- Bearing between a toy robot's leg and its crank pin; it also keeps the leg away from the crank.
- Datum: the crank disc's face, heights outwards along the pin.
- Pin: plated steel, smooth, 2.4 mm in diameter from 0 to 7.5 mm, then a flat head 4.2 mm across.
- Crank cover: from 0 to 2.5 mm (2.7 at most), with a 4.7 mm hole round the pin. It turns against the leg.
- Leg: a wooden plate from 4.6 to 7.1 mm, with a 3.8 mm hole that must hold the bush.
- Load: 2.5 N across the pin at 40 rpm, 14 N in a stall, and a sideways tilt from the foot, which the bush should limit to 2 degrees.
- No lubrication; a child fits it by hand and should not be able to get it wrong.
- 40,000 a year.

Wood on a 2.4 mm pin would wear oval, and a bearing only as long as the leg is thick would let it tilt by atan(0.2/2.5) = 4.6 degrees. So the bush uses nearly all of the pin: 7.1 mm long with a 2.6 mm bore, which leaves 0.4 mm of end float. Between its chamfers the bore bears on 6.7 mm, and that limits tilt to atan(0.2/6.7) = 1.7 degrees.

Acetal runs dry on steel, and at 40,000 a year a small mould pays. Even in a stall the pressure is only 14 / (2.4 x 6.7) = 0.9 MPa.

A flange in the middle, 5.2 mm across and 1.7 mm thick, spaces the leg from the cover. The noses on both sides are alike, 4 mm in diameter and 2.7 mm long. One presses into the 3.8 mm hole, and the other turns free in the cover. Either way round is right. Chamfers of 0.2 mm help it in.

The model, in build123d:

```python
"""Leg bush. The origin is in the middle of the flange, z along the pin; the crank disc's face lies 3.75 below it, with the end float shared equally."""

from build123d import *

PLY = 2.5
PLAY = 0.2  # each nose is this much longer than the ply, which runs from 2.3 to 2.7, and the bore is this much over the pin
JOURNAL_D = 2.4
BUSH_FLANGE_D, BUSH_FLANGE_L = 5.2, 1.7
BUSH_D = 4
BUSH_NOSE = PLY + PLAY
BUSH_BORE, BUSH_L = JOURNAL_D + PLAY, BUSH_FLANGE_L + 2 * BUSH_NOSE

with BuildPart() as bush:
    Cylinder(BUSH_D / 2, BUSH_L)
    Cylinder(BUSH_BORE / 2, BUSH_L, mode=Mode.SUBTRACT)
    chamfer(bush.edges().filter_by(GeomType.CIRCLE), 0.2)
    with BuildSketch():
        Circle(BUSH_FLANGE_D / 2)
        Circle(BUSH_BORE / 2, mode=Mode.SUBTRACT)
    extrude(amount=BUSH_FLANGE_L / 2, both=True)

result = bush.part
```
